Our low-pressure air muscles are ladders of short tubes. Fine 0.5 mm wires run along the muscle and go once round each tube. You design the tube.

Air has to make each tube draw in more wire: about 5 mm from half stroke. When it is vented, it must give back as much. At 1 bar a muscle should pull at least 20 N. Work at 2 bar; the relief valve opens at 2.3.

The wound length is 53 mm. At each end 3.5 mm stays bare for a polyurethane plug that goes 3 mm into the bore and must seal for good. Neighbouring tubes close up to 12.5 mm between axes, wires included. They flex at every stroke, next to the body. One suit takes 31, so we need 1,550 a year.

A round tube can't draw in wire without stretching, so this one has a V groove of 60 degrees along one side. The wire bridges the 5.5 mm mouth. When air pushes the groove out, its two 5.5 mm flanks replace that bridge, and the turn grows by up to 5.5 mm. When the groove shuts, it gives as much back.

Outside diameter is 11 mm at half stroke, or 12 with the wires. Air rounds the tube out: with 5 mm more wire the turn is 39.3 mm long and the tube 12.5 mm across, or 13.5 with the wires. That is 1 mm over the 12.5 mm spacing, so at the end of the stroke neighbours press each other flat over a strip 1.6 mm wide. Until they touch, the section gains at least 4.6 mm2 for each millimetre of wire, over 54 mm between the plugs, so the pull at 1 bar is 0.1 x 54 x 4.6 = 25 N. Pressed together, it gains 11.5 / 2 - 1.6 = 4.1 mm2, which leaves 22 N, still over the 20 needed. The wall is 1 mm, and the lips are rounded to 0.4 mm where the wires bear.

The section is constant, so it is extruded and cut to 60 mm. Polyurethane of 90 Shore A folds easily and welds to the plugs.

CAD program (OpenSCAD, mm):

```openscad
// Straight tube.

$fn = 96;

TUBE_D = 11;
TUBE_WALL = 1;
GROOVE = 60;
LIP_R = 0.4;
STRAIGHT_TUBE = 60;

function polar(radius, angle) = radius * [cos(angle), sin(angle)];

// A circle less a sector.
module tube_section(inset = 0) {
    mouth = polar(TUBE_D, 180 - GROOVE / 2);
    offset(r = -inset)
        offset(r = LIP_R) offset(delta = -LIP_R)
            difference() {
                circle(d = TUBE_D);
                polygon([[0, 0], mouth, [mouth.x, -mouth.y]]);
            }
}

module along_tube(length) {
    rotate([-90, 0, 0])
        linear_extrude(height = length, center = true)
            children();
}

along_tube(STRAIGHT_TUBE)
    difference() {
        tube_section();
        tube_section(TUBE_WALL);
    }
```
